A controller board of 68.6 x 53.3 mm and 25 g has to be fixed on the flat MDF deck of a classroom robot car. No screws may pass through the deck under it. Four equal pieces do the job.

- Soldered lugs stand up to 2.4 mm below the board and must not touch the deck.
- Between the solder joints are four free patches, each at least 24 x 14 mm.
- Pupils pull jumper wires upward, up to 10 N, and the power plug sideways, up to 20 N.
- Staff must be able to prise the board off and fix another.
- Annual quantity: 12,000.

Double-sided foam tape both fixes the board and spaces it. At 3 mm it is 0.6 mm thicker than the longest lug, so the joints hang free even when the foam is pressed a little.

Each pad is 20 x 10 mm, which leaves 2 mm around it in the smallest patch for placing by hand. Four pads give about 800 mm². Spread evenly, the 20 N on the plug is then 0.025 MPa of shear, and a 10 N pull upward is half that. But the jumpers' sockets stand 2.5 mm from the board's long edges, up to 33 mm from the pads' common middle, so a pull there also tilts the board. With the board taken as rigid, that puts about 0.12 MPa on the worst pad corner. The plug, which is off the middle too, puts about 0.07 MPa of shear on its worst corner. Foam tape commonly stands 0.3 MPa or more in a short pull, so it holds, but only about 2.5 times over. A thin blade can still cut through the foam when the board has to come off.

A simple steel-rule die cuts the pads from the roll. The corners are rounded to 1 mm, so that they don't lift.

The part in OpenSCAD (millimetres):

```openscad
// Controller pad.

$fn = 96;

TAPE_T = 3;
CONTROLLER_PAD = [20, 10];
CORNER_R = 1;

module foam_pad(length, width) {
    linear_extrude(TAPE_T)
        offset(r = CORNER_R)
            square([length - 2 * CORNER_R, width - 2 * CORNER_R], center = true);
}

foam_pad(CONTROLLER_PAD[0], CONTROLLER_PAD[1]);
```
